The lid of a benchtop spin coater hangs on a bought friction hinge at the rear of a 1 mm stainless deck. This part carries the hinge and ties it through the deck to an aluminium rail beneath.

Heights are from the deck's top, depths forward from the front face of the hinge's fixed leaf, widths from the middle. The leaf is 60 mm wide and 2 mm thick, and starts 1 mm up. Its two upright slots for M4 lie at ±14 mm, 6 mm up. The deck has 4.5 mm holes at ±24 mm, 6 mm forward, over M4 threads in the 10 mm rail. With the lid shut, two hinge bosses hang over these holes, 14.5 mm up. The bowl's rubber ring begins 27 mm forward.

Worst load: a 10 N rearward knock on the edge of the open lid, 200 mm up, against the hinge's stop.

Resist and solvents are spilt on the deck and wiped up daily. None may pass the two holes, as electrics lie below. Yearly need: 100.

Two things shape this block: the knock on the open lid, and the holes that must stay dry. It is a piece of 6061-T6 flat bar, sawn, faced and drilled, 60 mm long like the hinge's leaf.

The knock tips it with 10 N × 200 mm = 2 N·m about its rear lower edge. The two M4 screws stand 6 mm ahead of that edge and take 2,000 / 6 = 333 N together, which is light work for M4. They run through block and deck into the rail, so the thin sheet is clamped and doesn't bend.

A 1 mm deck can't hold a groove, so the O-ring recesses are in the block's underside, 8.2 mm across and 1.15 mm deep. They squeeze a 1.5 mm cord by 23%. The 12 mm depth leaves 1.9 mm of metal on either side of them. Bonded seals close the holes at the top.

At 10 mm high, with 1 mm of seal and a 2.2 mm button head, it stays 1.3 mm below the hinge's bosses. The leaf's M4 threads go right through, 6 mm up.

The model, in CadQuery:

```python
"""Hinge block."""

import cadquery as cq

SIDES = (-1, 1)
CLEAR = {3: 3.4, 4: 4.5}  # clearance holes
DECK_Z = 139
GLAND_DEPTH = 1.15
HINGE_L = 60
HINGE_Y = 252
HINGE_R = 4.5
HINGE_LEAF_X = 14
HINGE_LEAF_Z = 145
HINGE_BLOCK, HINGE_BLOCK_H, HINGE_BLOCK_X = 12, 10, 24  # the block clamps the deck to the hinge rail
HINGE_BLOCK_BACK = HINGE_Y - HINGE_R
HINGE_BLOCK_Y = HINGE_BLOCK_BACK - HINGE_BLOCK / 2
HINGE_BLOCK_SCREWS = [(s * HINGE_BLOCK_X, HINGE_BLOCK_Y) for s in SIDES]
HINGE_RING_SEAT = 8.2

screws = [(x, y - HINGE_BLOCK_BACK) for x, y in HINGE_BLOCK_SCREWS]

block = (  # the origin is the middle of its lower rear edge
    cq.Workplane("XY")
    .box(HINGE_L, HINGE_BLOCK, HINGE_BLOCK_H, centered=(True, False, False))
    .translate((0, -HINGE_BLOCK, 0))
    .copyWorkplane(cq.Workplane("XY"))
    .pushPoints(screws)
    .circle(CLEAR[4] / 2)
    .cutBlind(HINGE_BLOCK_H)
    .copyWorkplane(cq.Workplane("XY"))
    .pushPoints(screws)
    .circle(HINGE_RING_SEAT / 2)
    .cutBlind(GLAND_DEPTH)
    .copyWorkplane(cq.Workplane("XZ"))
    .pushPoints([(s * HINGE_LEAF_X, HINGE_LEAF_Z - DECK_Z) for s in SIDES])
    .circle(4 / 2)
    .cutBlind(HINGE_BLOCK)
)

result = block
```
